An opal cover must hide 120 LEDs in a ring light, so that the user sees an even band and no dots. The LEDs sit in two rows, 12 mm apart along each, on boards whose faces are 0.2 mm in front of the housing's rim. That rim is the datum. It runs from 103 to 130 mm radius, with 4 mm high lips whose far faces are 104.45 and 128.55 mm from the centre. Eight pockets 8.8 mm wide, at 22.5° and every 45° on, have their outer wall at 128.4 mm radius and open into windows 5.8 mm behind the rim. The cover also shuts a 5 mm wide cord notch, 8.5° left of the bottom, and keeps a soft sleeve there from lifting past the rim. The outer lip is cut away at the pockets and at the notch. The cover is fitted once, by hand; 200,000 a year.

The beams need distance to overlap, so the cover is a half-elliptical dome, 10 mm high on a 2.6 mm skirt. Its inside stands 11 mm in front of the boards, close to the LED spacing. Away from the tabs' roots and the cord notch the wall is an even 1.2 mm, because a change in thickness would show as a light or dark band.

Eight tabs, 8 mm wide and 1.1 mm thick, carry barbs that catch by 0.6 mm with 0.2 mm of play. Bending a 6 mm length by 0.6 mm strains it by 1.5 × 1.1 × 0.6/6² = 2.8%. Polycarbonate takes that once; acrylic would risk cracking.

The skirt clears the lips by 0.25 mm. A 4.8 mm wide key fills the cord notch and holds the sleeve down. It is 5.8 mm high and ends inside the wall, about 0.12 mm short of the dome's outside; at 6.2 mm its top edge would break through there by about 0.05 mm and show as a line. The mould is polished, slides form the barbs, and the gates sit at the ends of tabs, out of sight.

CAD program (CadQuery, mm):

```python
"""Diffuser."""

import math
import cadquery as cq

DRAFT = 1
RING_D, OPENING_D = 260, 206
RING_R, BAND = (RING_D + OPENING_D) / 4, (RING_D - OPENING_D) / 4  # the band's middle and half its width
DOME, SKIRT, OPAL = 10, 2.6, 1.2  # the diffuser's rise, straight skirt and wall
TABS, TAB_W, TAB_T, TAB_L, TAB_BARB = 8, 8, 1.1, 6, 0.6  # its tabs catch in windows of the outer wall
TAB_FACE = 11.75
CORD_ANGLE = -8.5
NECK_D = 5


def slope(angle):
    return math.tan(math.radians(angle))


def tab_wall(z):
    return 0.15 + (z + TAB_L) * slope(DRAFT)


def domed_ring(half, crown, rise):
    """A ring of half width half at its foot and crown at the top of its skirt, under an elliptical dome"""
    return (
        cq.Workplane("XZ")
        .moveTo(RING_R - half, 0)
        .lineTo(RING_R + half, 0)
        .lineTo(RING_R + crown, SKIRT)
        .ellipseArc(crown, rise, 0, 180)
        .close()
        .revolve(360, (0, 0, 0), (0, 1, 0))
    )


inside = BAND - OPAL
diffuser = domed_ring(BAND, BAND - 0.05, DOME).cut(domed_ring(inside, inside, DOME - OPAL))

barb, skirt = tab_wall(-TAB_L) + TAB_BARB, inside - TAB_FACE + 0.2
# the tab's section, as (distance outside the tab's face, height)
tab = (
    cq.Workplane("XZ", origin=(RING_R + TAB_FACE, 0, 0))
    .polyline([
        (0.1 - TAB_T, -TAB_L - 2),
        (0, -TAB_L - 2),
        (barb, -TAB_L - 0.4),
        (barb, -TAB_L),
        (0, -TAB_L),
        (0, 0),
        (skirt, 0),
        (skirt, 4.5),
        (-TAB_T - 0.1, 7.8),
    ])
    .close()
    .extrude(TAB_W / 2, both=True)
)
for k in range(TABS):
    diffuser = diffuser.union(tab.rotate((0, 0, 0), (0, 0, 1), (k + 0.5) * 360 / TABS))

# a key enters the cord's notch and holds the soft sleeve down
key = (
    cq.Workplane("XY")
    .center(0, 0.2 - RING_R - inside)
    .rect(NECK_D - 0.2, 1.2)
    .extrude(SKIRT + 3.2, taper=DRAFT)  # its top ends inside the dome's wall
    .rotate((0, 0, 0), (0, 0, 1), CORD_ANGLE)
)

result = diffuser.union(key)
```
